Each spindle on a router has a dust hood around its nose, and this piece hangs the hood from the plate that carries the spindle. Seen from the spindle's axis, the nose is 80 mm in diameter, the plate's lower edge is a face 16 mm thick that begins 62 mm behind the axis and takes two M6 screws from below at ±45 mm, 70 mm behind, the spindle's square body ends 4 mm above that face, and the hood's round steel neck, 95 mm outside and 2 mm thick, comes up concentric with the nose. Hood and hose pull down with about 50 N, 116 mm in front of the axis, while the spindle vibrates; 450 are needed a year.

The hood hangs well forward of its only fixing, so this piece works as a small cantilever and must not flutter. I cut it from 8 mm S235, which also welds cleanly to the neck.

Its shape is a ring of 110 mm around the nose, carried straight back at full width to 84 mm behind the axis, so that it covers the full thickness of the spindle plate's lower edge. The 82 mm opening leaves 1 mm around the nose. The ring stands 7.5 mm outside the neck, which gives the weld a seat.

The 50 N pull tips about the plate's rear edge, only 8 mm behind the screws. That asks 50 × 194 / 8 ≈ 1.2 kN of the pair, easy for two M6. Across the opening two 14 mm arms remain, at about 20 MPa even without the neck's help.

Two 6.6 mm holes are drilled in a jig, to keep the opening centred on the nose.

CAD program (build123d, mm):

```python
"""Hood flange."""

import math
from collections import namedtuple
from functools import cache
from build123d import *

UP = (0, 0, 1)
BOTH = (-1, 1)
Holes = namedtuple("Holes", "kind size at way depth seat blind", defaults=(0, False))


def grid(xs, ys, zs):
    return [(x, y, z) for x in xs for y in ys for z in zs]


def about(*halves):
    return [s * h for h in halves for s in BOTH]


PITCH = {4: 0.7, 5: 0.8, 6: 1, 8: 1.25, 10: 1.5, 16: 2, 20: 2.5}
CLEARANCE = {4: 4.5, 5: 5.5, 6: 6.6, 8: 9, 10: 11, 12: 12.5, 16: 17.5}
COUNTERBORE = {5: 9.5, 6: 11, 8: 14}
COUNTERSINK, DRILL_POINT, RUN_OUT = 2.24, 118, 3  # ISO 10642 head over thread size; degrees; pitches drilled past a blind thread
HEAD_T = 16
SPINDLE_OFF = 62
NOSE_D = 80
NOSE_HOLE = NOSE_D + 2
HOOD_FLANGE_R, HOOD_FLANGE_BACK, HOOD_FLANGE_T, HOOD_SCREWS = 55, 84, 8, about(45)  # the hood hangs from the head plate
HOOD_FLANGE_HOLES = [Holes("pass", 6, grid(HOOD_SCREWS, [SPINDLE_OFF + HEAD_T / 2], [0]), UP, HOOD_FLANGE_T)]


def facing(at, z, x=None):
    return Location(Plane(at, z_dir=z) if x is None else Plane(at, x_dir=x, z_dir=z))


def round_bar(d, z0, z1, mode=Mode.ADD):
    with Locations((0, 0, (z0 + z1) / 2)):
        Cylinder(d / 2, abs(z1 - z0), mode=mode)


def bore(d, z0, z1):
    round_bar(d, z0, z1, Mode.SUBTRACT)


def point_height(d):
    return d / 2 / math.tan(math.radians(DRILL_POINT / 2))


def drill(table):
    """Cuts the holes of a table; threads are plain, at their major diameter."""
    top = (Align.CENTER, Align.CENTER, Align.MAX)
    for h in table:
        d = CLEARANCE[h.size] if h.kind in ("pass", "sunk", "cone") else h.size
        with Locations(*[facing(p, -Vector(h.way)) for p in h.at]):
            bore(d, 0, -h.depth)
            if h.kind == "sunk":
                bore(COUNTERBORE[h.size], 0, -h.seat)
            if h.kind == "cone":
                rim = COUNTERSINK * h.size / 2 + h.seat
                Cone(d / 2, rim, rim - d / 2, align=top, mode=Mode.SUBTRACT)
            if h.blind:
                core, floor = d - PITCH[h.size], h.depth + RUN_OUT * PITCH[h.size]
                bore(core, -h.depth, -floor)
                with Locations((0, 0, -floor)):
                    Cone(0, core / 2, point_height(core), align=top, mode=Mode.SUBTRACT)


@cache
def make_hood_flange():
    with BuildPart() as flange:
        with BuildSketch():
            Circle(HOOD_FLANGE_R)
            Rectangle(2 * HOOD_FLANGE_R, HOOD_FLANGE_BACK, align=(Align.CENTER, Align.MIN))
            Circle(NOSE_HOLE / 2, mode=Mode.SUBTRACT)
        extrude(amount=HOOD_FLANGE_T)
        drill(HOOD_FLANGE_HOLES)
    return flange.part


result = make_hood_flange()
```
